- Joins a robot arm's tool flange to a gripper's mounting bracket. It is the piece that changes for another arm.
- Datum: the common axis, x and y across it.
- Arm side, ISO 9409-1-50-4-M6: four M6 threads on a 50 mm circle at 45°, a 31.5 mm recess, and a 6 mm dowel hole at (0, 25).
- Gripper side: bracket with a 31.5 mm bore. M5 screws come from the bracket at x ±21.8, y ±6.3 and reach 8 mm past its face.
- A 6 mm dowel fixed in the bracket at (0, 25) reaches 12.5 mm past the bracket's face, on into the arm.
- The M6 x 16 flange screws are put in from the gripper side through 11 mm holes in the bracket. Their heads bear on this piece.
- Load: 150 N sideways, 267 mm ahead of the flange, so 40 N m.
- Dry indoor use, 400 a year.

A round disc does this job, so it is turned from 6061-T6 bar, then drilled, tapped and reamed, and anodised.

It is 8.5 mm thick. The M5 screws get 8 mm of thread without reaching the arm, and an M6 x 16 keeps 7.5 mm for the flange. Both faces have the same spigot, 31.47 mm across and 4 mm high, because flange and bracket both have a 31.5 mm bore. A 22 mm bore takes weight out of the middle.

The outside is 60 mm, which leaves 1.7 mm beyond the M6 holes. The screw heads press flat on that rim and nothing pushes it outward, so it can be thin. At 40 N m the most loaded M6 sees about 390 N.

The dowel hole is reamed to 6.02 mm right through, so one dowel clocks arm, adapter and bracket together.

The model, in build123d:

```python
"""Wrist adapter."""

import math
from typing import NamedTuple
from build123d import *

PITCH = {2: 0.4, 2.5: 0.45, 3: 0.5, 4: 0.7, 5: 0.8, 6: 1, 8: 0.75, 12: 1, 20: 0.75}  # fine threads from M8
LEAD_IN = 0.3
SLIP = 0.03  # comes off a pin or spigot


class Hole(NamedTuple):
    d: float
    depth: float  # of the thread, the reamed length or the plain hole
    kind: str = "plain"  # plain, tap or ream
    drill: float = 0  # depth of the pilot; 0 goes through
    bore: tuple = ()  # counterbore: diameter, depth
    sink: float = 0  # countersink diameter
    point: int = 118

    @property
    def core(self):
        return {"plain": self.d, "tap": round(self.d - PITCH.get(self.d, 0), 2), "ream": round(self.d - 0.2, 1)}[self.kind]


def four(x, y):
    return [(x, y), (-x, y), (-x, -y), (x, -y)]


def polar(r, angle):
    return r * math.cos(math.radians(angle)), r * math.sin(math.radians(angle))


FLANGE_PCD = 50
FLANGE_SPIGOT = 31.5
FLANGE_SCREWS, FLANGE_PIN = [polar(FLANGE_PCD / 2, 45 + 90 * k) for k in range(4)], [(0, FLANGE_PCD / 2)]
ADAPTER_D, ADAPTER, ADAPTER_SPIGOT, ADAPTER_BORE = 60, 8.5, 4, 22
ADAPTER_HOLE, ADAPTER_DOWEL_HOLE = Hole(6.6, ADAPTER), Hole(6.02, ADAPTER, "ream")
BRACKET_SCREWS = four(21.8, 6.3)
ADAPTER_THREAD = Hole(5, ADAPTER, "tap")


def turned(profile):
    """The solid of a profile [(r, z), ...] about Z."""
    return Solid.revolve(Face(Wire.make_polygon([(r, 0, z) for r, z in profile])), 360, Axis.Z)


def holes(hole, frame, points):
    """Sinks a hole at each point, against the frame's normal."""
    r, core = hole.d / 2, hole.core / 2
    if hole.bore:
        mouth = [(hole.bore[0] / 2, 0), (hole.bore[0] / 2, -hole.bore[1]), (r, -hole.bore[1])]
    else:
        wide = hole.sink / 2 or r + LEAD_IN * (hole.kind != "plain")
        mouth = [(wide, 0), (r, r - wide)] if wide > r else [(r, 0)]
    cone = core / math.tan(math.radians(hole.point / 2))
    foot = [(core, -hole.depth), (core, -hole.drill), (0, -hole.drill - cone)] if hole.drill else [(0, -hole.depth)]
    tool = turned([(0, 0), *mouth, (r, -hole.depth), *foot])
    with Locations([frame.location * Pos(*p) for p in points]):
        add(tool, mode=Mode.SUBTRACT)


def adapter_profile():
    spigot, bore, rim, c = (FLANGE_SPIGOT - SLIP) / 2, ADAPTER_BORE / 2, ADAPTER_D / 2, 0.5
    end, face = ADAPTER / 2 + ADAPTER_SPIGOT, ADAPTER / 2
    return [(bore, end - c), (bore + c, end), (spigot - c, end), (spigot, end - c), (spigot, face), (rim - c, face), (rim, face - c)]


half = adapter_profile()
with BuildPart() as p:
    add(turned(half + [(r, -z) for r, z in reversed(half)]))
    holes(ADAPTER_HOLE, Plane.XY.offset(ADAPTER / 2), FLANGE_SCREWS)
    holes(ADAPTER_THREAD, Plane.XY.offset(ADAPTER / 2), BRACKET_SCREWS)
    holes(ADAPTER_DOWEL_HOLE, Plane.XY.offset(ADAPTER / 2), FLANGE_PIN)

result = p.part
```
